- Covers the back of the thumb's knuckle on a powered therapy glove, and ties the thumb's cloth to the hand wrap.
- Datum: the cross seam to the thumb's tip cloth, x = 0 and rising toward the wrist; z from the line of the joints.
- At that seam the neighbour is 26.4 mm wide, its top at z = 8.8. A 10 mm seam tape and a 14.4 mm long bonded pad are centred on it.
- Knuckle axis at x = 16.5; it bends 45°.
- At the wrist end this part lies over the wrap, 1.5 mm thick, and is sewn to it. The wrap's front edge runs aslant: x = 19 at this part's edge toward the hand, 21.4 on the thumb's middle line, 24 at 10 mm to the outer side, 28.5 at this part's outer edge, 3 mm below the joint line. The next pad on the wrap starts at x = 29.8.
- An air bellows above pushes the two pads apart with up to 19 N; the cloth between them holds them back.
- Worn on skin, daily.
- 20,000 a year.

The thumb's root widens and rises at once, a double curve that cloth without stretch would wrinkle over. I therefore choose a stretch laminate, 1.5 mm thick, which is cut flat and takes its curves from the thumb.

The panel reaches past the knuckle axis and onto the wrap. A square end 24 mm from the cross seam would leave 5.8 mm to the next pad. But it would lap the wrap by 5 mm toward the hand, only 2.6 mm on the middle line and nothing at 10 mm to the outer side, and at its outer edge it would end 4.5 mm short of the wrap, which is too little for a seam that takes the bellows' pull. So the wrist end is cut aslant, 5 mm behind the wrap's front edge: on the underside 24.5 mm from the cross seam toward the hand, 26.6 mm on the middle line, 29 mm at 10 mm to the outer side and 34 mm at the outer edge. The outer side stands off the wrap by less than 2 mm there, and the seam draws it down. The panel still clears the next pad, which is only 13.4 mm wide, by 2 mm. Its crown climbs from 8.8 mm at the seam to nearly 11 mm at the wrist end, which makes room for the 1.5 mm wrap beneath.

The cross seam is flush, so the pad can lie flat over it. Tape and pad reach 5 and 7.2 mm onto this panel and carry the pull across the seam; over the knuckle the cloth carries it alone. Spread over 26 mm of width, 19 N is about 0.5 MPa in the cloth. A soft stretch laminate can give by tens of percent at that. The bend itself takes about 7 mm (45° at 9 mm above the axis) of the 22.6 mm between the pads, or 31%; what the cloth gives beyond that lets the pads slide along the thumb instead of bending it. But a cloth that gives 31% only at the whole 19 N pulls back with 0.17 N m (at 9 mm above the axis), which is all that the bellows has left at 45°. So the laminate must be a grade that stretches freely across the thumb, and along it by 31% at no more than 0.15 MPa, which costs 0.05 N m, but by no more than about 40% at 0.5 MPa, which leaves 2 mm of slide. A knit can do so, as it stiffens once its loops are drawn straight; a strip of the laminate must be pulled to show it before the grade is chosen. The sides run down to 3 mm below the joint line where the thumb is narrow, and the panel is trimmed short toward the hand.

The model, in CadQuery:

```python
"""Thumb knuckle panel. x = 0 lies under the middle of the knuckle's bellows, so the cross seam is at x = -18.5."""

import math
import cadquery as cq

RISE, LEVER = 10.5, 19           # chain axis above the cloth, and above the finger's joints
CLOTH, NAP = 1.5, 0.3            # laminate; how far pads sink into it
CROWN = LEVER - RISE + NAP       # top of the cloth above the joints
SEAM_Z = 1.5                     # the side seam lies where a sleeve is widest
BACK_FULL = 2.6                  # a sleeve's section above that seam: 2 is an ellipse, more is squarer
TIP_ROUND, TIP_DROP = 13, 10     # lengths over which a tip rounds off: in plan and on its back
THUMB = (cq.Location((11, -68.4, -46), (0, 0, 1), 20) * cq.Location((0, 0, 0), (0, 1, 0), -2)
         * cq.Location((0, 0, 0), (1, 0, 0), 60) * cq.Location((0, 0, -LEVER)))
CROSS_SEAM = 18.5
SLEEVE = [(-45, -12, 10.5, CROWN), (-30, -11.5, 12, CROWN), (-14, -9.5, 14, CROWN), (-3, -12, 14.5, CROWN),
          (8, -9, 18, CROWN), (19, -13.5, 34, CROWN + 1.7), (36, -15.5, 39, CROWN + 2.3)]     # its root laps over the wrap
KNUCKLE_PANEL = (17, -20, 16.5)  # the thumb's rear edge is then cut aslant
WRAP_SLOPE = 20
WRAP = cq.Location((-8, 0, 0), (0, 1, 0), -WRAP_SLOPE)       # its front edge lies in x = 0 of this frame
WRAP_LAP = 5                     # the thumb's panel ends so far behind that edge, for the seam
LAST_FOOT = 18                   # a last's straight sides run on so far from the seam


def block(x0, x1, y0, y1, z0, z1):
    return cq.Workplane().box(x1 - x0, y1 - y0, z1 - z0, centered=False).translate((x0, y0, z0))


def eased(rows, x):
    """The row at x, on curves through the rows that don't overshoot."""
    k = max(0, sum(row[0] <= x for row in rows[:-1]) - 1)
    run, row = rows[k + 1][0] - rows[k][0], []
    t = (x - rows[k][0]) / run
    for column in list(zip(*rows))[1:]:
        rates = [(b - a) / (after[0] - before[0]) for a, b, before, after in zip(column, column[1:], rows, rows[1:])]
        slopes = [rates[0], *[2 * p * q / (p + q) if p * q > 0 else 0 for p, q in zip(rates, rates[1:])], rates[-1]]
        row.append(column[k] + run * t * (rates[k] * t * (3 - 2 * t) + (1 - t) * (slopes[k] * (1 - t) - slopes[k + 1] * t)))
    return row


def bow(y0, y1, z, high, full=BACK_FULL):
    """Points (y, z) from one side at z over a crown that is so high to the other."""
    points = []
    for k in range(13):
        c, s = -math.cos(math.pi * k / 12), math.sin(math.pi * k / 12)
        size = (abs(c) ** full + abs(s) ** full) ** (1 / full)
        points.append(((y0 + y1) / 2 + c * (y1 - y0) / 2 / size, z + s * high / size))
    return points


def section(x, points, foot):
    """A bow across x, on two straight legs that end at z = foot."""
    ends = [(0, b[1] - a[1]) for a, b in (points[:2], points[-2:])]
    return (
        cq.Workplane("YZ", origin=(x, 0, 0))
        .spline(points, tangents=ends, parameters=list(range(len(points))), scale=False)
        .lineTo(points[-1][0], foot)
        .lineTo(points[0][0], foot)
        .close()
        .val()
    )


def sleeve_last(inset):
    """The back of the sleeve with its round tip, drawn in by inset."""
    widest, sections = SEAM_Z - 0.2, []
    tip, length = SLEEVE[0][0] + inset, SLEEVE[-1][0] - SLEEVE[0][0] - inset
    count = round(length / 4)
    for d in [0.04, 0.2, 0.6, 1.3, 2.4, 4, *[6 + (length - 6) * k / count for k in range(count + 1)]]:
        y0, y1, back = eased(SLEEVE, tip + d)
        wide, high = (math.sqrt(1 - max(0, 1 - d / (run - inset)) ** 2) for run in (TIP_ROUND, TIP_DROP))
        y, half = (y0 + y1) / 2, ((y1 - y0) / 2 - inset) * wide
        points = bow(y - half, y + half, widest, (back - inset - widest) * high)
        sections.append(section(tip + d, points, SEAM_Z - LAST_FOOT))
    return cq.Workplane(obj=cq.Solid.makeLoft(sections))


def root_last(inset):
    """The last under the knuckle panel, in the digit's frame."""
    return sleeve_last(inset).translate((-CROSS_SEAM, 0, 0))


rear, y0, y1 = KNUCKLE_PANEL
room = block(-CROSS_SEAM, rear, y0, y1, -3, 30)
behind = block(WRAP_LAP, 40, -100, 0, -120, 0).val().moved(THUMB.inverse * WRAP)      # the wrist end follows the wrap's front edge

# The cloth between two lasts, as far as it lies in the room
result = room.intersect(root_last(0)).cut(root_last(CLOTH)).cut(cq.Workplane(obj=behind))
```
